- A cable bundle enters the turning sleeve of a robot's hollow wrist. This part keeps it off the sleeve's metal edge and keeps grit out of the gap round the sleeve.
- Datum: the sleeve's end face; positive is away from the tool.
- Sleeve: 55 outside, 48 inside, smooth, with 1 mm chamfers.
- Round it, and standing still: a guard ring with a 56 mm bore, its top at −9.
- The sleeve turns ±205° at up to 600°/s. The cable leans on the edge and rubs.
- It must go on and come off by hand, without tools.
- Warm, dusty, some spatter.
- 300 a year, one per wrist.

Fitting by hand, with no screw or clip, calls for something that grips by its own stretch. An EPDM ring moulded at 52 mm stretches about 6% onto the 55 mm sleeve and holds it over 7 mm of length, below the chamfer.

Above the sleeve's end it closes in to a mouth moulded at 44 mm. The lip rises 6 mm and slopes outside. It stretches with the rest: at the same 6% a 47 mm mouth would be nearly 50 mm, wider than the 48 mm bore, and the cable could lie on metal. 44 mm stretches to under 47. The rim, where the cable rubs, is rounded by 1.5 mm, and the mouth's last 2 mm are straight, so that the rounding doesn't widen it. The bundle comes through a 36 mm bush further back, so it still passes.

At the foot the boot is 61 mm across, wider than the guard's 56 mm bore, and stands 1 mm above it. Grit falling down the boot lands on the guard and not in the gap. A flat shoulder inside, 8 mm above the foot, sets that 1 mm: it steps in from 52 to 46 mm and sits on the sleeve's end face. If the inside only tapered there, a push by hand could take the foot down onto the guard, where it would rub as the sleeve turns.

The wall is a little over 4 mm round the sleeve, and about 7 mm over the shoulder. A two-part mould with a core is enough: the bore is widest at the foot, so the core draws out there and the boot need not stretch. The mould's upper half shapes the rounded rim.

The model, in OpenSCAD:

```openscad
// Cable boot, as moulded. z points away from the tool; the brief's datum, the sleeve's end face, is at z = -108 (SLEEVE_TOP).

$fn = 180;

GEARBOX_TOP = -121;
SLEEVE_TOP = -108;
LIP_RADIUS = 1.5;

// Corners are [diameter, z]
BOOT = [
    [52, GEARBOX_TOP + 5],
    [61, GEARBOX_TOP + 5],
    [60, SLEEVE_TOP + 1],
    [55, SLEEVE_TOP + 6],
    // rounded lip of the bore
    for (a = [90:5:180])
        [44 + 2 * LIP_RADIUS * (1 + cos(a)), SLEEVE_TOP + 6 - LIP_RADIUS * (1 - sin(a))],
    [44, SLEEVE_TOP + 4],
    [46, SLEEVE_TOP],
    [52, SLEEVE_TOP]
];  // stretched 6% onto the sleeve; its shoulder sits on the sleeve's end face

// Revolves a half section about z.
module spun(section) {
    rotate_extrude()
        polygon([for (p = section) [p[0] / 2, p[1]]]);
}

spun(BOOT);
```
